Behind the turning disc of a tool magazine, a fixed carrier stands on four posts, 36 mm square with M12 threads, at x ±60, z ±120 mm from the disc's axis; it lies 6 mm behind the disc. Its front holds wear strips from z ±252 to ±292 (M6 at ±50, ±267), and a full disc pushes the upper strip back with 3.4 kN; its back holds an air cylinder's bracket (M10 at ±58, −300; 3.5 kN along z), a terminal box (M5 at ±48, 207 and 297, and ±55, 252), a valve (M4 at −22, −2 and 22, 18), its cable and tube clips (M4 at ±38, 37, at 72, 64, at 64, −80 and at −58, 278), and a dome's four M8 rods (±68, ±160). An M12 sensor at 93, 161 watches the disc, and four grommets made for 12 mm holes in a 16 mm wall sit at ±13 and ±39, 88; the air carries coolant mist, and 300 are needed yearly.

All these neighbours meet one of two parallel faces, so a flat plate does the job. I laser-cut it from 15.88 mm S235, drill and tap it in a jig, and paint it.

It measures 160 x 630 mm, which reaches past both wear strips. A small ear carries the sensor, which lies 13 mm outside the plate's straight edge.

The upper strip loads the plate most. It pulls 152 mm beyond the posts: 3.4 kN x 0.152 m = 517 N·m. If the row of cable holes, with 112 mm of width left, took all of that, the stress would be 517,000/4,707 mm³ = 110 MPa, about half of the steel's yield. The same thickness suits the grommets.

The bracket's M10 screws enter from the disc's side. They are countersunk 0.3 mm under the face, because the disc passes 6 mm away, and their heads lie just outside the lower strip. Valve, terminal box, clips and dome rods screw into threads through the plate, so they need no nuts in front.

CAD program (build123d, mm):

```python
"""Cylinder plate."""

from functools import cache
from math import cos, radians, sin
from build123d import *

UP = (0, 0, 1)
RIGHT = (1, 0, 0)
BACK = (0, 1, 0)
ORIGIN, CUT = (0, 0, 0), Mode.SUBTRACT


def polar(r, angle, centre=(0, 0)):
    return centre[0] + r * cos(radians(angle)), centre[1] + r * sin(radians(angle))


def corners(width, height, centre=(0, 0)):
    return [(centre[0] + i * width / 2, centre[1] + j * height / 2) for j in (1, -1) for i in (-1, 1)]


CLEARANCE = {3: 3.4, 4: 4.5, 5: 5.5, 6: 6.6, 8: 9, 10: 11, 12: 13.5, 16: 17.5}
SINK = 0.3
THICK_PLATE = 15.88
POSTS = corners(120, 240)
PAD_R = 186
HOME_ANGLE = 60
HOME_SENSOR = polar(PAD_R, HOME_ANGLE)
SENSOR_HOLE = 12.5
CYLINDER_PLATE_HALF = (80, 315)
CYLINDER_BRACKET_SCREWS = [(x, -300) for x in (-58, 58)]  # their heads lie outside the wear strip
SENSOR_EAR = 20
WEAR_STRIP_SCREWS = [(-50, 267), (50, 267)]
STRIP_SCREWS_ON_PLATE = [(x, s * z) for s in (1, -1) for x, z in WEAR_STRIP_SCREWS]
DOME_RODS = corners(136, 320)
VALVE_Z = 8
VALVE_SCREWS = [(-22, VALVE_Z - 10), (22, VALVE_Z + 10)]
REED_CLIP_POSTS = [(-38, 37), (38, 37)]
TUBE_CLIPS = [(72, 64), (64, -80)]
SUPPLY_CLIP = (-58, 26)
TERMINAL_Z = 252
TERMINAL_SCREWS = corners(96, 90, (0, TERMINAL_Z))
RAIL_SCREWS = [(-55, 0), (55, 0)]
CYLINDER_PLATE_TAPS = {4: [*VALVE_SCREWS, *REED_CLIP_POSTS, *TUBE_CLIPS, (SUPPLY_CLIP[0], TERMINAL_Z + SUPPLY_CLIP[1])],
                       5: TERMINAL_SCREWS + [(x, TERMINAL_Z + z) for x, z in RAIL_SCREWS], 6: STRIP_SCREWS_ON_PLATE, 8: DOME_RODS}
GLAND_COLUMNS = (-39, -13, 13, 39)
PLATE_GROMMETS, PLATE_GROMMET_D = [(x, 88) for x in GLAND_COLUMNS], 12  # one for each cable


def facing(at, way):
    """A place whose z axis points this way."""
    return Plane(at, x_dir=RIGHT if abs(way[0]) < 1e-6 else BACK if abs(way[1]) < 1e-6 else UP, z_dir=way).location


def facings(points, way):
    """Places at these points; way is one for all, or a list with one for each."""
    return Locations(*map(facing, points, way if isinstance(way, list) else [way] * len(points)))


def on_y(y, points, centre=(0, 0)):
    return [(centre[0] + x, y, centre[1] + z) for x, z in points]


def elevation(y):
    """A sketch plane in x and z; it extrudes toward the front."""
    return Plane.XZ.offset(-y)


def panel(u, v, radius=0, mode=Mode.ADD):
    with Locations((sum(u) / 2, sum(v) / 2)):
        if radius:
            RectangleRounded(u[1] - u[0], v[1] - v[0], radius, mode=mode)
        else:
            Rectangle(u[1] - u[0], v[1] - v[0], mode=mode)


def outline(*points, mode=Mode.ADD):
    turning = sum(a[0] * b[1] - b[0] * a[1] for a, b in zip(points, points[1:] + points[:1]))
    Polygon(*(points if turning > 0 else points[::-1]), align=None, mode=mode)


def bosses(points, way, d, length, mode=Mode.ADD):
    with facings(points, way):
        Cylinder(d / 2, length, align=(Align.CENTER, Align.CENTER, Align.MIN), mode=mode)


def holes(points, way, d, depth):
    bosses(points, way, d, depth, CUT)


def turned(profile, points=(ORIGIN,), way=UP, mode=Mode.ADD):
    """Revolves (radius, height) corners, with an edge radius as third number, about an axis at each point."""
    with BuildPart(mode=Mode.PRIVATE) as round_body:
        with BuildSketch(Plane.XZ) as section:
            outline(*[p[:2] for p in profile])
            for r, z, radius in (p for p in profile if len(p) == 3):
                fillet(section.vertices().sort_by_distance((r, z, 0))[0], radius)
        revolve(axis=Axis.Z)
    with facings(points, way):
        add(round_body.part, mode=mode)


def countersunk(points, way, d, depth, sunk=0):
    head, hole = 1.12 * d + sunk, CLEARANCE[d] / 2
    turned([(0, 0), (head, 0), (hole, head - hole), (hole, depth), (0, depth)], points, way, CUT)


@cache
def make_cylinder_plate():
    with BuildPart() as plate:
        with BuildSketch(elevation(THICK_PLATE)) as blank:
            Rectangle(2 * CYLINDER_PLATE_HALF[0], 2 * CYLINDER_PLATE_HALF[1])
            chamfer(blank.vertices(), 5)
            panel((0, HOME_SENSOR[0] + SENSOR_EAR), (HOME_SENSOR[1] - SENSOR_EAR, HOME_SENSOR[1] + SENSOR_EAR), 10)
        extrude(amount=THICK_PLATE)
        holes(on_y(0, POSTS), BACK, CLEARANCE[12], THICK_PLATE)
        holes(on_y(0, [HOME_SENSOR]), BACK, SENSOR_HOLE, THICK_PLATE)
        countersunk(on_y(0, CYLINDER_BRACKET_SCREWS), BACK, 10, THICK_PLATE, SINK)
        holes(on_y(0, PLATE_GROMMETS), BACK, PLATE_GROMMET_D, THICK_PLATE)
        for d, points in CYLINDER_PLATE_TAPS.items():
            holes(on_y(0, points), BACK, d, THICK_PLATE)
    return plate.part


result = make_cylinder_plate()
```
